Rear half of the brake in a toy robot's hip. The datum is the ball's centre, and down is the axis of the rear opening. In the body that axis leans 14° outward from upright; the leg stands upright at rest.

- Leg: 8.8 mm hard plastic ball on a 3.9 mm stem, which swings 21.5° every way in the rear opening.
- Body casting: a spherical seat of 6.0 mm radius. On top, opposite the opening and leaning with it, a pocket 2.6 mm wide runs 1.6 mm back from the seam and up to 7.8 mm above the centre.
- A front half meets this part on the vertical plane through the centre, and the body's screws press the two together.
- It must hold 17 N mm and slip well below 380 N mm, where the stem bends.
- The casting, not this part, takes pulls on the leg.
- The same part serves left and right: 400,000 a year.

This part is only a brake, so it can be soft: moulded TPU, 90 Shore A. Its seat is an 8.4 mm sphere, 0.4 mm under the ball, so that ordinary mould scatter changes the squeeze by a fraction only.

If the whole seat gripped, the torque would be hard to keep low. So it grips from the mouth to 0.15 mm above the middle, and above that it opens to 9.0 mm and is clear of the ball. The wall is 1.8 mm at the band.

A key 2.4 mm wide and 1.5 mm deep stands 1.4 mm out of the sphere into the casting's pocket and stops the liner from turning with the leg. The mouth is a cone that gives the stem its 21.5°. The part is symmetrical, so one mould serves both hips.

The model, in build123d:

```python
"""Hip liner back, for either leg. Drawn with its mouth straight down; in the body its key leans it 14 degrees outward."""

import math
from build123d import *

DRAFT = 1.0  # on ribs, posts and steps of the mouldings
PLAY = 0.1  # a side, between pieces that locate or run on each other
PINCH = 0.4  # the elastomer seats (TPU, 90 Shore A) are this much smaller than their balls
SEAT_BAND = 0.15  # at the hips the seat grips from its lip to this far past the ball's middle
FAR = 60
HIP_BALL, HIP_LINER_R = 8.8, 6.0  # the ball is wider than the casting's mouth (7.9) and the slot in the casting's front
HIP_OUT = 14
HIP_CONE = 21.5
HIP_KEY_W = 2.4
HIP_KEY_D = 1.5
HIP_KEY_TOP = 7.4
LEG_D = 3.9


def tan(degrees):
    return math.tan(math.radians(degrees))


def prism(plane, corners, depth, draft=0.0, radius=0.0):
    """A polygon on the plane, extruded; it narrows by the draft."""
    with BuildPart() as part:
        with BuildSketch(plane) as outline:
            with BuildLine():
                Polyline(corners, close=True)
            make_face()
            if radius:
                fillet(outline.vertices(), radius)
        face = part.pending_faces[0]
        extrude(face if face.normal_at().dot(plane.z_dir) * depth > 0 else -face, abs(depth), taper=draft)
    return part.part


def block(plane, u0, u1, v0, v1, depth, draft=0.0, radius=0.0):
    return prism(plane, [(u0, v0), (u1, v0), (u1, v1), (u0, v1)], depth, draft, radius)


def turned(profile, plane=Plane.XY):
    """A profile of (radius, height), revolved about the plane's normal."""
    with BuildPart() as part:
        with BuildSketch(Plane(plane.origin, plane.x_dir, -plane.y_dir)):
            with BuildLine():
                Polyline(profile, close=True)
            make_face()
        revolve(axis=Axis(plane.origin, plane.z_dir))
    return part.part


def pin(plane, d, start, end, draft=DRAFT):
    """A round pin on the plane's normal, d across at start; it narrows toward end by the draft."""
    return turned([(0, start), (d / 2, start), (d / 2 - abs(end - start) * tan(draft), end), (0, end)], plane)


def beyond_y(y, side):
    return Solid.make_box(4 * FAR, 2 * FAR, 4 * FAR, Plane((-2 * FAR, y + (side - 1) * FAR, -2 * FAR)))


def ball(d, at=(0, 0, 0), pole=(0, 0, 1)):
    return Solid.make_sphere(d / 2, Plane(at, z_dir=pole))


def ball_seat(plane, d, band=SEAT_BAND):
    """An elastomer seat, open along the plane's normal. It grips with a band, and is clear of the ball behind that.."""
    return [ball(d - PINCH, plane.origin, plane.z_dir), ball(d + 2 * PLAY, plane.origin, plane.z_dir) & pin(plane, 2 * d, -band, -d, 0)]


def stem_room(plane, stem_d, swing, length):
    """What a stem sweeps when it swings about the plane's origin."""
    r = (stem_d / 2 + PLAY) / math.cos(math.radians(swing))
    return turned([(0, 0), (r, 0), (r + length * tan(swing), length), (0, length)], plane)


def hip_mouth(side, lean=HIP_OUT):
    """The cone that the leg swings in, about its ball's centre; without lean it serves either leg."""
    return stem_room(Plane((0, 0, 0), x_dir=(0, -side, 0), z_dir=Vector(0, 0, -1).rotate(Axis.Y, -lean)), LEG_D, HIP_CONE, 25)


def hip_key(play=0.0):
    return block(Plane.XY.offset(HIP_LINER_R - 1), -HIP_KEY_W / 2 - play, HIP_KEY_W / 2 + play, -HIP_KEY_D - play, HIP_KEY_D + play, HIP_KEY_TOP - HIP_LINER_R + 1 + 4 * play)


side = 1
lean = 0

with BuildPart() as half:
    add([ball(2 * HIP_LINER_R), hip_key()])
    add([*ball_seat(Plane((0, 0, 0), x_dir=(0, -side, 0), z_dir=Vector(0, 0, -1).rotate(Axis.Y, -lean)), HIP_BALL), hip_mouth(side, lean)], mode=Mode.SUBTRACT)
    add(beyond_y(0, side), mode=Mode.INTERSECT)

result = half.part
```
